Towed carts need a seat for a castor under each corner of a tubular steel frame. The frame's tubes are 40 mm wide and run along both outer edges; measured from the frame's corner, the castor's centre lies 90 mm in from the end and 60 in from the side. The castor's plate is 115 × 100 × 5 mm, with four holes for M10 at 90 × 75, the longer way along the cart, and it must be changeable from below although a tube closes off two of the holes above. A loaded cart weighs 550 kg; on an uneven floor one castor can carry half of it, 2.7 kN, and the front ones swivel with 45 mm of trail. Two carts in each train bring the need to 960 a year.

Since two of the bolts end under a tube, no nut can be reached there. The threads must be in the pad: 12 mm of S235 gives M10 a full grip, and a 16 mm bolt through the 5 mm castor plate enters 11 mm, so it never meets the tube.

At 170 × 120 mm the pad is centred on the castor. It lies under the full width of the side tube and under 35 mm of the end tube, and can be welded to both.

A castor swivelled inward puts its load 20 + 45 mm inside the side tube's edge. Even if that tube alone held the pad, 2,700 × 65 = 176 N m over 4,080 mm³ is only 43 MPa; the thread sets the thickness, not the bending.

It is laser-cut, tapped and tumbled, with 5 mm corners, as feet and hands meet it. It is symmetrical both ways, so one piece fits every corner.

CAD program (CadQuery, mm):

```python
"""Castor pad."""

import cadquery as cq

CASTOR_HOLES = (90, 75)
PAD_SIZE = (170, 120, 12)

result = (
    cq.Workplane("XY")
    .box(*PAD_SIZE, centered=(True, True, False))
    .edges("|Z")
    .fillet(5)
    .faces(">Z")
    .workplane()
    .rarray(*CASTOR_HOLES, 2, 2)
    .hole(10)
)
```
